Chassis of a pool cleaner, flooded with chlorinated water under covers. Millimetres from the floor midway between the axles: x rearward, y right, z up.

- Four axle blocks: |x| 88–122, |y| 60–84, z 81–94; M4 screws at |x| 97 and 113, |y| 72.
- Drive shaft: x −47, z 87.5, geared to the front wheels (x −113), so centres matter. Two bearing blocks, 29 across, |y| 71.5–83.5; ears on z 105, M4 screws 21.5 either side.
- Paddle wheel on it: 66 × 18, y 42, dipping into open water below.
- Its cover and a shaft shield, on z 105: 3.5 mm screws at (−80, 61), (−14, 23) and (−64, −61), (−30, −61), (−64, 17.5).
- Suction tube: 69 across, x 42; screw at x −1.
- Feed mast: x 116, on a manifold whose riser, 17.1 across, comes up through the deck; both clamped by M4 bolts at (99, 13), (133, −13).
- Bottom shell sockets, z 84: (−150, ±62), (−20, 16), (160, ±62).
- Cowl screws from below: (−130, ±38, 157), (128, ±43, 173), (158, ±45, 152); 50 N lift.
- Thrust jet rearward: y 16, z 72.
- 30,000 yearly.

The gear centres decide this part. One ABS injection moulding holds axles and shaft, and one half of the mould forms all their pockets, so assembly can shift the 66 mm between the centres only by the play in the pockets. The cheeks leave 0.05 mm a side at axle height, for axle and shaft alike, so that is 0.1 mm at most. ABS shrinks little and evenly, and the covers keep most of the sun off.

The deck is 2.5 mm thick at z 105, with a skirt down to z 70 that stiffens it. The paddle wheel's well ends open at the skirt's edge, so the paddles reach 15.5 mm into the water below.

Axles and bearing blocks carry the drive's loads and may be removed for repair, so their twelve M4 screws get holes for brass inserts. Lighter pieces use screws that form their own thread.

Six hollow towers rise to the cowl. Its screws go up inside them from below. An arch in the rear skirt lets the thrust jet through, and holes in the deck let trapped air out.

The model, in CadQuery:

```python
"""Frame."""

import math
import cadquery as cq

WALL = 2.5
DRAFT = 1
LEAN, TAPER = math.tan(math.radians(DRAFT)), math.tan(math.radians(0.55))  # the draft of walls, and that of seats and bores
SHUT_OFF = 5  # the lean of faces on which the halves of a mould shut
ROOT_R = WALL / 2  # in the inside corners of the mouldings
TYRE_R = 87.5
AXLE_X = 113
AXLE_Z = TYRE_R
MODULE = 0.8
PINION_TEETH = 10
RING_TEETH = 175
SHAFT_X = -AXLE_X + MODULE * (RING_TEETH - PINION_TEETH) / 2
PAN_SCREWS = ((-150, -62), (-150, 62), (-20, 16), (160, -62), (160, 62))
PAN_POST_Z = 84
SCREW_HOLE, WELL_D, WELL_BOSS = 5.3, 9.2, 13.4  # room for the cowl's screws and their heads: two mouldings may differ by 1 over their length
COWL_SCREWS = [(x, s * y, z) for x, y, z in ((-130, 38, 157), (128, 43, 173), (158, 45, 152)) for s in (-1, 1)]  # x, y and the top of the frame's tower
DECK_Z, SKIRT_Z, FRAME_HALF, FRAME_X = 105, 70, 84, (-168, 171)
UNDER_DECK = DECK_Z - WALL
FRAME_NOTCH_X, FRAME_NOTCH_HALF = 145, 33
BLOCK_X, BLOCK_W, BLOCK_H, BLOCK_SCREWS = (-9, 25), 24, 13, (0, 16)
POCKET_PLAY = 0.05  # a side: the pockets' cheeks locate the axles and the shaft's bearings, and so set the gears' mesh
JOURNAL_D = 29
JOURNAL_W = 12
JOURNAL_Y = 71.5
EAR_X = 21.5
SPACER_D = 14
DECK_HOLES = ((-18, -58, 13), (-18, -33, 13), (-18, -8, 13), (-74, -42, 13), (-76, -16, 17), (-74, 10, 13), (-108, 0, 17), (42, -62, 17), (42, 62, 17))
SHIELD_SCREWS = ((-17, -61), (17, -61), (-17, 17.5))
INSERT_HOLE, INSERT_L, INSERT_HEAD, INSERT_BOSS = 5.6, 8, (7.1, 0.8), 11.6  # the hole for a knurl of 6.3; the head lies flush, and what is screwed down bears on it
TURBINE_Y = 42
CASE_R, CASE_HALF = 36, 11
COVER_SCREWS = ((-33, 19), (33, -19))
TUBE_X = 42
TUBE_FOOT_D = 69
TUBE_EAR_X = -43
JET_Z = 72
MAST_X = 116
MAST_SCREWS = ((-17, 13), (17, -13))
RISER_D = 17.1
THRUST_Y = 16
CORNERS = [(sx, sy) for sx in (-1, 1) for sy in (-1, 1)]


def outline(*corners):
    """A face through corners (u, v), or (u, v, radius) where the corner is rounded."""
    if sum(a[0] * b[1] - a[1] * b[0] for a, b in zip(corners, corners[1:] + corners[:1])) < 0:
        corners = corners[::-1]
    face = cq.Face.makeFromWires(cq.Wire.makePolygon([cq.Vector(c[0], c[1]) for c in corners], close=True))
    for u, v, radius in (c for c in corners if len(c) > 2):
        face = face.fillet2D(radius, [min(face.Vertices(), key=lambda p: math.hypot(p.X - u, p.Y - v))])
    return face


def mirrored(*corners):
    """An outline that is symmetric about u, from the corners of its upper half."""
    return outline(*corners, *((c[0], -c[1], *c[2:]) for c in corners[::-1] if c[1]))


def turned(*corners, at):
    """The solid of revolution of corners (radius, height) about the upright axis through a point."""
    face = outline(*corners).moved(cq.Location(cq.Plane(at, (1, 0, 0), (0, -1, 0))))
    return cq.Solid.revolve(face, 360.0, cq.Vector(*at), cq.Vector(*at) + cq.Vector(0, 0, 1))


def several(solids):
    """A workplane that holds all the solids."""
    return cq.Workplane("XY").newObject(list(solids))


def post(x, y, z0, z1, d, draft=DRAFT):
    """An upright boss or hole of diameter d at z0 that narrows toward z1; a negative draft widens it."""
    height = abs(z1 - z0)
    return cq.Solid.makeCone(d / 2, d / 2 - height * math.tan(math.radians(draft)), height, cq.Vector(x, y, z0), cq.Vector(0, 0, z1 - z0))


def boss(x, y, root, tip, d, draft=DRAFT):
    """An upright boss of diameter d at its root, where it flares into a level wall."""
    r, height, foot = d / 2, tip - root, d / 2 + ROOT_R + 0.1
    sunk = -math.copysign(1, height)
    end = r - abs(height) * math.tan(math.radians(draft))
    return turned((0, sunk), (foot, sunk), (foot, 0), (r, 0, ROOT_R), (end, height), (0, height), at=(x, y, root))


def dished(pocket, radius):
    """The pocket with all its edges rounded but those of its top."""
    return pocket.edges("not >Z").fillet(radius)


def inside_corners(part):
    """The edges in which two faces meet in a sharp inside corner."""
    solid, normals, corners = part.solids().val(), {}, []
    for face in solid.Faces():
        for edge in face.Edges():
            middle = edge.positionAt(0.5)
            normal = face.normalAt(middle).normalized()
            other = normals.setdefault(edge.hashCode(), normal)
            if normal.cross(other).Length > 0.5 and solid.isInside(middle + (normal - other) * 0.01):
                corners.append(edge)
    return corners


def drafted(face, z0, z1, draft=DRAFT):
    """The outline at z0, drawn up to z1 with draft."""
    solid = cq.Solid.extrudeLinear(face, cq.Vector(0, 0, z1 - z0), draft)
    return cq.Workplane(obj=solid.moved(cq.Location(cq.Vector(0, 0, z0))))


def pad(x0, x1, y0, y1, z0, z1, draft=DRAFT):
    """A block between z0 and z1 with its sizes at z0, that narrows downward."""
    wider = 2 * max(z1 - z0, 0) * math.tan(math.radians(draft))
    return (
        cq.Workplane("XY")
        .rect(x1 - x0 + wider, y1 - y0 + wider)
        .extrude(abs(z1 - z0), taper=draft)
        .mirror("XY")
        .translate(((x0 + x1) / 2, (y0 + y1) / 2, max(z0, z1)))
    )


def screw_well(x, y, seat, mouth):
    """The well in which a screw's head goes up to its seat."""
    return post(x, y, seat, mouth, WELL_D, -0.6)


def frame_plan(inset=0):
    (front, rear), half, notch = FRAME_X, FRAME_HALF - inset, FRAME_NOTCH_HALF + inset
    return mirrored((front + inset, half, 10 - inset), (rear - inset, half, 10 - inset), (rear - inset, notch, 5 - inset), (FRAME_NOTCH_X - inset, notch, 3 + inset))


def axle_screw_places():
    return [(sx * (AXLE_X - x), sy * (FRAME_HALF - BLOCK_W / 2)) for sx, sy in CORNERS for x in BLOCK_SCREWS]


def journal_screw_places():
    return [(SHAFT_X + sx * EAR_X, sy * (JOURNAL_Y + JOURNAL_W / 2)) for sx, sy in CORNERS]


def deck_screw_places():
    return [(SHAFT_X + x, y) for x, y in SHIELD_SCREWS] + [(SHAFT_X + x, TURBINE_Y + y) for x, y in COVER_SCREWS]


def turbine_well(grow=0):
    r, half = CASE_R + grow, CASE_HALF + grow
    top = DECK_Z + 1 - grow
    side = (
        cq.Workplane("XZ", origin=(SHAFT_X, TURBINE_Y + 20, 0))
        .moveTo(-r, AXLE_Z + 1)
        .threePointArc((0, AXLE_Z - r), (r, AXLE_Z + 1))
        .lineTo(r + 0.4, top)
        .lineTo(-r - 0.4, top)
        .close()
        .extrude(40)
    )
    return side.intersect(pad(SHAFT_X - 50, SHAFT_X + 50, TURBINE_Y - half, TURBINE_Y + half, DECK_Z + 2, 40, draft=0.6))


def frame_pockets(grow=0):
    """The recesses in the deck: for the axle blocks, the shaft's bearings, the shaft and the turbine."""
    top, floor, pockets, corner = DECK_Z + 1 - grow, AXLE_Z - BLOCK_H / 2 - grow, [], ROOT_R + grow
    play = lambda z: POCKET_PLAY + grow - (AXLE_Z - z) * LEAN  # at the floor z, so that the cheeks fit at the axles' height
    for sx, sy in CORNERS:
        xs = sorted((sx * (AXLE_X - BLOCK_X[0] + play(floor)), sx * (AXLE_X - BLOCK_X[1] - play(floor))))
        ys = sorted((sy * (FRAME_HALF - BLOCK_W - play(floor)), sy * (FRAME_HALF + 5)))
        pockets.append(dished(pad(*xs, *ys, floor, top), corner))
    for sy in (-1, 1):
        low = max(AXLE_Z - JOURNAL_D / 2 - 0.8 - grow, SKIRT_Z)
        half, ys = JOURNAL_D / 2 + play(low), sorted((sy * (JOURNAL_Y - 3 - grow), sy * (FRAME_HALF + 5)))
        seat = pad(SHAFT_X - half, SHAFT_X + half, *ys, low, top)
        pockets.append(seat if low == SKIRT_Z else dished(seat, corner))  # its underside lies flush with the skirt's edge
    half = SPACER_D / 2 + 2 + grow
    trough = pad(SHAFT_X - half, SHAFT_X + half, -JOURNAL_Y - 2, JOURNAL_Y + 2, AXLE_Z - half, top)
    return [*pockets, dished(trough, corner), dished(turbine_well(grow), corner)]


def thrust_arch():
    """The opening for the thrust jet in the frame's rear skirt. Its sides lean for the mould's shut-off."""
    low, high, half = SKIRT_Z - 10, JET_Z + 18, 10.5
    foot = half + (high - low) * math.tan(math.radians(SHUT_OFF))
    return (
        cq.Workplane("YZ", origin=(FRAME_NOTCH_X - 5, 0, 0))
        .polyline([(THRUST_Y - foot, low), (THRUST_Y + foot, low), (THRUST_Y + half, high), (THRUST_Y - half, high)])
        .close()
        .extrude(9)
        .edges("|X")
        .edges(">Z")
        .fillet(8)
    )


def insert_hole(x, y, z):
    r, (head, deep) = INSERT_HOLE / 2, INSERT_HEAD
    return turned((0, 1), (head / 2 + 0.1, 1), (head / 2 + 0.1, -deep), (r, -deep), (r, -12), (0, -12), at=(x, y, z))


floor = AXLE_Z - BLOCK_H / 2
outside = drafted(frame_plan(), SKIRT_Z, DECK_Z, 0.6)
frame = outside.cut(drafted(frame_plan(WALL), SKIRT_Z - 1, UNDER_DECK, 0.6))
within = drafted(frame_plan(1), 40, DECK_Z - 1, 0.3)
for walls in frame_pockets(WALL):
    frame = frame.union(walls.intersect(within))
frame = frame.newObject(inside_corners(frame)).fillet(ROOT_R)

frame = frame.union(several(boss(x, y, floor - WALL, floor - INSERT_L - 1, INSERT_BOSS) for x, y in axle_screw_places()))
frame = frame.union(several(boss(x, y, UNDER_DECK, DECK_Z - INSERT_L - 2, INSERT_BOSS).intersect(within.val()) for x, y in journal_screw_places()))
frame = frame.union(several(boss(x, y, UNDER_DECK, DECK_Z - 9, 7.4) for x, y in deck_screw_places()))
frame = frame.union(several(boss(x, y, UNDER_DECK, PAN_POST_Z, 8.95) for x, y in PAN_SCREWS))
frame = frame.union(several(boss(x, y, DECK_Z, z, WELL_BOSS + 2 * (z - DECK_Z) * TAPER, 0.55) for x, y, z in COWL_SCREWS))

for pocket in frame_pockets():
    frame = frame.cut(pocket)
frame = frame.cut(several(screw_well(x, y, z - WALL, UNDER_DECK - 1) for x, y, z in COWL_SCREWS))
frame = frame.cut(several(post(x, y, z + 1, z - 4, SCREW_HOLE + 0.1) for x, y, z in COWL_SCREWS))
frame = frame.cut(several(insert_hole(x, y, floor) for x, y in axle_screw_places()))
frame = frame.cut(several(insert_hole(x, y, DECK_Z) for x, y in journal_screw_places()))
frame = frame.cut(several(post(x, y, DECK_Z + 1, DECK_Z - 10, 2.8, 0.5) for x, y in deck_screw_places()))
frame = frame.cut(several(post(x, y, PAN_POST_Z - 1, DECK_Z - 2, 3.4, 0.5) for x, y in PAN_SCREWS))
screws = [(TUBE_X + TUBE_EAR_X, 0), *((MAST_X + x, y) for x, y in MAST_SCREWS)]
through = [*DECK_HOLES, (TUBE_X, 0, TUBE_FOOT_D + 0.6), (MAST_X, 0, RISER_D + 2 * ROOT_R + 0.6), *((x, y, 4.6) for x, y in screws)]
frame = frame.cut(several(post(x, y, UNDER_DECK - 0.5, DECK_Z + 1, d, -DRAFT) for x, y, d in through))

below = cq.Workplane("XY", origin=(0, 0, SKIRT_Z - 40)).box(400, 200, 40, centered=(True, True, False))
frame = frame.cut(below)  # the turbine's outlet, through which the paddles dip into the flooded pan
frame = frame.cut(thrust_arch())

result = frame
```
